Stiffen the corner between a brush head's cross tube, 25 mm across, and the 6 mm end plate welded square to its end. The brush turns in the plate 168 mm from the tube's axis and pushes it outward with 60 N. Taking the point where the tube's axis meets the plate's inner face as datum, there is an M5 thread in the tube 47.5 mm inboard, on the side towards the brush, and another in the plate 60 mm from the axis towards the brush. Both ends of the head need one, 400 a year in all, exposed to spray.

The plate alone would bend at its weld under 60 N × 168 mm = 10 N m. A diagonal strap turns most of that into a pull: 10 N m / 60 mm = 168 N at the plate, or about 240 N along a 45 degree strap. Over 20 × 3 mm that is only 4 MPa. The feet see more, because each screw pulls 16 mm from the bend: 168 N × 16 mm gives about 90 MPa, roughly half the sheet's yield.

It is laser cut from 3 mm 5052-H32, which folds without cracking, and gets two bends with a 4 mm inner radius. The diagonal runs 30 mm each way between two feet. One foot lies against the tube and the other flat on the plate.

Each 5.5 mm hole is 16 mm from its bend, so the screw head and its key stay clear of the slope. The shape has no handedness, and one part serves both ends.

CAD program (FreeCAD, mm):

```python
"""Brace. x runs from the axis of the cross tube (the beam) towards the brush, z outward from the end plate's inner face."""

import math
import FreeCAD as App
import Part
from FreeCAD import Vector

SIDES = (-1, 1)  # the two faces of the sheet
CLEAR = {3: 3.4, 4: 4.5, 5: 5.5, 6: 6.6, 8: 9}  # ISO 273 medium
BEAM_D = 25
BEAM_HALF = 582
BRACE_T, BRACE_W, BRACE_RUN, BRACE_FOOT, BRACE_HOLE = 3, 20, 30, 26, 16
BRACE_SCREW_X = BEAM_HALF - BRACE_T / 2 - BRACE_RUN - BRACE_HOLE
BRACE_SCREW_U = BEAM_D / 2 + BRACE_T / 2 + BRACE_RUN + BRACE_HOLE
X = Vector(1, 0, 0)
Z = Vector(0, 0, 1)


def outline(corners):
    """A face through corners (x, y), or (x, y, radius) where they are rounded."""
    points, runs = [Vector(c[0], c[1], 0) for c in corners], []
    for k, corner in enumerate(corners):
        p = points[k]
        a, b = (points[k - 1] - p).normalize(), (points[(k + 1) % len(points)] - p).normalize()
        radius, half = corner[2] if len(corner) > 2 else 0, math.acos(max(-1, min(1, a.dot(b)))) / 2
        reach = radius / math.tan(half) if radius else 0
        runs.append((p + a * reach, p + (a + b).normalize() * (radius / math.sin(half) - radius) if radius else None, p + b * reach))
    edges = []
    for (start, middle, end), following in zip(runs, runs[1:] + runs[:1]):
        if middle is not None:
            edges.append(Part.Arc(start, middle, end).toShape())
        if (following[0] - end).Length > 1e-6:
            edges.append(Part.LineSegment(end, following[0]).toShape())
    return Part.Face(Part.Wire(edges))


def folded(middle, t, r):
    """The section of a sheet t thick, bent along its middle line with inner radius r."""
    points = [Vector(x, y, 0) for x, y in middle]
    normals = [Z.cross((b - a).normalize()) for a, b in zip(points, points[1:])]
    faces = {1: [], -1: []}
    for p, m, n in zip(points, normals[:1] + normals, normals + normals[-1:]):
        turn = m.cross(n).z
        for way in SIDES:
            q = p + (m + n) * (way * t / 2 / (1 + m.dot(n)))
            faces[way].append((q.x, q.y, 0 if abs(turn) < 1e-9 else r if turn * way > 0 else r + t))
    return outline(faces[1] + faces[-1][::-1])


u, w = (BEAM_D + BRACE_T) / 2, -BRACE_T / 2
section = folded([(u, w - BRACE_RUN - BRACE_FOOT), (u, w - BRACE_RUN), (u + BRACE_RUN, w), (u + BRACE_RUN + BRACE_FOOT, w)], BRACE_T, BRACE_T + 1)
section.Placement = App.Placement(Vector(0, -BRACE_W / 2, 0), App.Rotation(X, 90))
brace = section.extrude(Vector(0, BRACE_W, 0))
brace = brace.cut(Part.makeCylinder(CLEAR[5] / 2, BRACE_T, Vector(BEAM_D / 2, 0, BRACE_SCREW_X - BEAM_HALF), X))
brace = brace.cut(Part.makeCylinder(CLEAR[5] / 2, BRACE_T, Vector(BRACE_SCREW_U, 0, 0), -Z))

result = brace
Part.show(result)
```
